This piece is the floor, left wall and both ends of an upright rack power strip, 3,000 a year. Measure from the supply end, the floor's centreline and its underside. Two 41.6 mm wide covers close the front, at 75 mm height up to 168 mm along and at 44 mm up to 606 mm. Their M3 threads lie 6.5 mm below, at 14 and 161, then at 168, 276.75, 385.25, 493.75 and 592 mm. A bracket's screws pass the left wall at 455 and 555 mm, 37.5 mm high. A separate right wall, outer face 22 mm off centre, needs threads 10.5 mm high at 63.1, 128.3, 197.5, 247.5, 306, 356, 414.5, 464.5, 523 and 573 mm, and one at each end: 51 mm high at 14 mm and 25 mm high at 592 mm. Wire pivots of 1.6 mm turn 20 mm right of centre, 2 mm high. Mounting buttons of 12 mm sit at 45 and 356.15 mm; the first pulls with 170 N. An M4 earth stud stands at 128.3 mm, and wires must be laid in from the right.

The right side has to stay open for wiring, yet carry a wall. I fold floor, left wall and ends from one 1 mm DC01 sheet and give the right edge only a 15 mm upstand. A 45 degree bevel below it leaves room for the wire pivots outside the wiring space.

Two ears on each end wall lie inside the side walls and tie the corners together. A flat 1 mm sheet holds two turns of M3, so the threads are extruded 1.1 mm deeper, which gives four.

Each button sits in a dimple 1.5 mm deep and 16 mm across, which stiffens the floor where the 170 N arrives and takes an M4 clinch nut. Left-wall holes are countersunk to keep heads within 0.3 mm of flush, except the two for the bracket's own screws, which are plain.

The sheet is punched, folded and powder coated, with threads, the stud's seat and the two countersinks for toothed washers masked. Notches of 2.5 mm free the corners for bending.

CAD program (CadQuery, mm):

```python
"""Chassis. Floor, left wall and both end walls."""

from math import radians, tan
import cadquery as cq

T, BOX_T, BEND_R = 1, 1.2, 1  # the breaker cover is thicker: it carries cord and breakers
WIDTH, LENGTH = 44, 606
LOW, HIGH, BOX_L = 44, 75, 168  # depth at the outlets, depth and length of the breaker box
PLAY = 0.2  # between a cover and a wall
COVER_W, LIP = WIDTH - 2 * (T + PLAY), 11
SEAM, END_GAP, RELIEF, NICK = 0.3, 0.6, 2.5, 1.2  # gap at a corner, gap under a cover's edges, notch and slit at the end of a bend
END_W, FOLD_W, NOTCH_W = WIDTH - 2 * (T + SEAM), 35, COVER_W - 2 * (BOX_T + SEAM + 0.1)  # an end wall, its bend, its top
NEAR_END, FAR_END = (HIGH, BOX_T, 8), (LOW, T, 16)  # height of the cover, its thickness, and where the end wall's ears begin
EAR_L = 19
UPSTAND_H, UPSTAND_FROM, UPSTAND_TO = 15, EAR_L + T, LENGTH - RELIEF - NICK
BEVEL = 4.4
BEVEL_X = WIDTH / 2 - T - BEVEL
SCREW_D = 3
SCREW_DOWN = 6.5
SINK_D, SINK_HOLE = 5.5, 4.2
COLLAR_H = 1.1  # extruded and tapped M3
PITCH, BLOCK_PITCH, FIRST_BLOCK = 25, 108.5, 222.5
BLOCKS = [FIRST_BLOCK + k * BLOCK_PITCH for k in range(4)]
GAPS = [y + BLOCK_PITCH / 2 for y in BLOCKS[:3]]
SEATS = [y + side * PITCH for y in BLOCKS for side in (-1, 1)]
BREAKERS = [63.1, 128.3]
BRACKET_Y = 505
BRACKET_SCREWS = (-50, 50)
BUTTON_FROM, BUTTON_PITCH = 45, 311.15  # the tray's keyholes lie 12.25 inches apart
BUTTONS = [(0, BUTTON_FROM), (0, BUTTON_FROM + BUTTON_PITCH)]
DIMPLE_D, DIMPLE_H, CLINCH_HOLE = 16, 1.5, 5.4  # a dimple seats each button, stiffens the floor and holds an M4 clinch nut
STUD_D = 4
STUD_Y = BREAKERS[1]
END_SCREW = 14
BOX_SCREWS = [END_SCREW, BOX_L - 7]
COVER_SCREWS = [BOX_L, *GAPS, LENGTH - END_SCREW]
LEFT_SCREWS = [BRACKET_Y + y for y in BRACKET_SCREWS]
LIP_SCREWS = [(y, top - SCREW_DOWN) for top, row in ((HIGH, BOX_SCREWS), (LOW, COVER_SCREWS)) for y in row]
EAR_SCREWS = [(END_SCREW, 51), (LENGTH - END_SCREW, 25)]
UPSTAND_SCREWS = [(y, 10.5) for y in (*BREAKERS, *SEATS)]  # one between the pivots of each retainer
ON_BASE = (True, False, False)


def trough(corners, r):
    """Solid as long as the chassis, its lower edges rounded."""
    return (
        cq.Workplane("XZ")
        .polyline(corners)
        .close()
        .extrude(-LENGTH)
        .edges("|Y and (not >Z)")
        .fillet(r)
    )


def channel(width, length, height, t=T, r=BEND_R):
    """Folded U that stands on end, its back on y = 0."""
    inside = (
        cq.Workplane("XY")
        .box(width - 2 * t, length, height, centered=ON_BASE)
        .edges("|Z and <Y")
        .fillet(r)
        .translate((0, t, 0))
    )
    return (
        cq.Workplane("XY")
        .box(width, length, height, centered=ON_BASE)
        .edges("|Z and <Y")
        .fillet(r + t)
        .cut(inside)
    )


def end_wall(top, cover_t, ear_from):
    """Folded up from the floor, its face on y = 0; two ears lie inside the side walls, below the cover's lips."""
    ear_to = top - LIP - END_GAP
    bend = BEND_R + T
    fold = (
        cq.Workplane("YZ")
        .moveTo(RELIEF, 0)
        .lineTo(bend, 0)
        .tangentArcPoint((0, bend), relative=False)
        .lineTo(0, RELIEF)
        .lineTo(T, RELIEF)
        .lineTo(T, bend)
        .tangentArcPoint((bend, T), relative=False)
        .lineTo(RELIEF, T)
        .close()
        .extrude(FOLD_W / 2, both=True)
    )
    foot = cq.Workplane("XY", origin=(0, 0, RELIEF)).box(END_W, T, ear_from - NICK - RELIEF, centered=ON_BASE)
    web = cq.Workplane("XY", origin=(0, 0, RELIEF)).box(COVER_W - 2 * RELIEF, T, ear_to + NICK - RELIEF, centered=ON_BASE)
    head = cq.Workplane("XY", origin=(0, 0, ear_to + NICK)).box(NOTCH_W, T, LIP - cover_t - NICK, centered=ON_BASE)
    ears = channel(COVER_W, EAR_L, ear_to - ear_from).translate((0, 0, ear_from))
    return fold.union(foot).union(web).union(head).union(ears)


def screw_cylinders(d):
    """Cylinders that run inward from the outer faces of the ears and the upstand."""
    depth = T + COLLAR_H
    ears = cq.Workplane("YZ", origin=(COVER_W / 2, 0, 0)).pushPoints(EAR_SCREWS).circle(d / 2).extrude(-depth)
    upstand = cq.Workplane("YZ", origin=(WIDTH / 2 - T, 0, 0)).pushPoints(UPSTAND_SCREWS).circle(d / 2).extrude(-depth)
    return upstand.union(ears).union(ears.mirror("YZ"))


# Floor, left wall, bevel and upstand
left, right, miter = -WIDTH / 2, WIDTH / 2 - T, T * tan(radians(22.5))
outside = trough([(left, HIGH), (left, 0), (BEVEL_X, 0), (right, BEVEL), (right, HIGH)], BEND_R + T)
inside = trough(
    [(left + T, HIGH), (left + T, T), (BEVEL_X - miter, T), (right - T, BEVEL + miter), (right - T, HIGH)],
    BEND_R,
)
chassis = (
    outside.cut(inside)
    .cut(cq.Workplane("XY", origin=(BEVEL_X, 0, UPSTAND_H)).box(WIDTH, LENGTH, HIGH, centered=False))
    .cut(cq.Workplane("XY", origin=(0, BOX_L, LOW)).box(WIDTH, LENGTH, HIGH, centered=ON_BASE))
)

# Bevel and upstand stop short of the ends, where the floor runs on flat
for start, end in ((0, UPSTAND_FROM), (UPSTAND_TO, LENGTH)):
    chassis = chassis.cut(
        cq.Workplane("XY", origin=(BEVEL_X - NICK, start, 0)).box(WIDTH, end - start, LOW, centered=False)
    )
chassis = chassis.union(cq.Workplane("XY").box(FOLD_W / 2, UPSTAND_FROM - NICK, T, centered=False))
chassis = chassis.cut(
    cq.Workplane("XY")
    .pushPoints([(0, 0), (0, LENGTH)])
    .box(WIDTH, 2 * RELIEF, RELIEF, centered=(True, True, False))
)

# Screw holes in the left wall
left_face = cq.Workplane("ZY", origin=(left, 0, 0))
chassis = (
    chassis.copyWorkplane(left_face)
    .pushPoints([(z, y) for y, z in LIP_SCREWS + EAR_SCREWS])
    .cskHole(SINK_HOLE, SINK_D, 90, BOX_T)
)
chassis = (
    chassis.copyWorkplane(left_face)
    .pushPoints([(LOW - SCREW_DOWN, y) for y in LEFT_SCREWS])
    .hole(SINK_HOLE, T)
)

# End walls and tapped collars
chassis = chassis.union(end_wall(*NEAR_END))
chassis = chassis.union(end_wall(*FAR_END).rotate((0, 0, 0), (0, 0, 1), 180).translate((0, LENGTH, 0)))
chassis = chassis.union(screw_cylinders(SCREW_D + T)).cut(screw_cylinders(SCREW_D))

# Dimples with their clinch holes, and the stud's hole
cone = cq.Solid.makeCone(DIMPLE_D / 2 + DIMPLE_H, DIMPLE_D / 2, DIMPLE_H)
dimples = cq.Workplane("XY").pushPoints(BUTTONS).eachpoint(lambda loc: cone.moved(loc))
chassis = chassis.union(dimples.translate((0, 0, T))).cut(dimples)
chassis = (
    chassis.copyWorkplane(cq.Workplane("XY", origin=(0, 0, DIMPLE_H + T)))
    .pushPoints(BUTTONS)
    .hole(CLINCH_HOLE, T)
)
chassis = (
    chassis.copyWorkplane(cq.Workplane("XY", origin=(0, 0, T)))
    .pushPoints([(0, STUD_Y)])
    .hole(STUD_D, T)
)

result = chassis
```
